Four arms of a racing quadcopter meet at its centre, in an X. This plate lies under their roots and, with a second plate above them, clamps them into one frame.

- From the centre, the arms leave at 45, 135, 225 and 315 degrees. Their roots are 10 mm wide at the screws.
- M3 screws enter from below on two squares about the centre, 30.5 and 40 mm between neighbours. Their heads are 5.7 mm across and bear on this plate.
- A foam battery pad, 32 x 42 mm, is stuck to the underside. It is notched round the heads of the four inner screws.
- Each motor lifts with up to 9.5 N, 105 mm from the centre. The middles of the two plates are 7.5 mm apart.
- The craft is raced, so every gram counts. It must stay within 39 mm of the centre, clear of a cable tie on one arm.
- 300 a year.

At the outer screw the thrust gives a moment of 9.5 x 76.7 = 729 N mm. Over 7.5 mm between the plates that is 97 N of pull or push in each. I use 1.5 mm 7075-T6 aluminium, drilled and profiled on the router. Beside the outer hole about 9 mm of width remains, so the stress is only some 7 MPa; the rest is margin for crashes.

The outline follows the load. A lobe of 6.3 mm radius surrounds each outer screw and leaves at least 4.5 mm of metal round its hole. Between the lobes the edge curves in to 18.5 mm from the centre, as no arm lies there. Four 5 mm windows take out more weight between the arms, and 3 mm of metal stays outside each. The eight screw holes are 3.2 mm, with a 0.3 mm chamfer below, where the screws enter.

The part in CadQuery (millimetres):

```python
"""Centre plate. Under the arms; the one over them differs only in its four holes for clinch nuts."""

import math
import cadquery as cq

ARM_TURNS = (-45, 45, 135, 225)  # arms 1 to 4: rear right, front right, front left, rear left
LEAD_IN = 0.3  # chamfer where a screw enters
M3_CLEAR = 3.2
STACK_PITCH = 30.5  # standard flight controller hole square
POST_PITCH = 40
POST_R = POST_PITCH / math.sqrt(2)
PLATE_T, PLATE_LOBE, PLATE_WAIST, PLATE_LOBE_SWEEP = 1.5, 6.3, 18.5, 75
PLATE_WINDOW_R, PLATE_WINDOW_D = 13, 5  # lightening holes between the arms


def polar(r, angle):
    return r * math.cos(math.radians(angle)), r * math.sin(math.radians(angle))


def square(pitch):
    return [(x * pitch / 2, y * pitch / 2) for x, y in ((1, -1), (1, 1), (-1, 1), (-1, -1))]


def lobe(turn):
    """Start, middle and end of the arc round the post at this turn."""
    x, y = polar(POST_R, turn)
    offsets = [polar(PLATE_LOBE, turn + a) for a in (-PLATE_LOBE_SWEEP, 0, PLATE_LOBE_SWEEP)]
    return [(x + dx, y + dy) for dx, dy in offsets]


PLATE_HOLES = square(STACK_PITCH) + square(POST_PITCH)
PLATE_WINDOWS = [polar(PLATE_WINDOW_R, a) for a in range(0, 360, 90)]

outline = cq.Workplane("XY").moveTo(*lobe(ARM_TURNS[0])[0])
for turn in ARM_TURNS:
    _, middle, end = lobe(turn)
    outline = outline.threePointArc(middle, end)
    outline = outline.threePointArc(polar(PLATE_WAIST, turn + 45), lobe(turn + 90)[0])

plate = (
    outline.close()
    .extrude(PLATE_T)
    .faces(">Z")
    .workplane(origin=(0, 0, 0))
    .pushPoints(PLATE_HOLES)
    .hole(M3_CLEAR)
    .pushPoints(PLATE_WINDOWS)
    .hole(PLATE_WINDOW_D)
)

# the M3 holes are the smallest circles on the lower face
result = plate.faces("<Z").edges(cq.selectors.RadiusNthSelector(0)).chamfer(LEAD_IN)
```
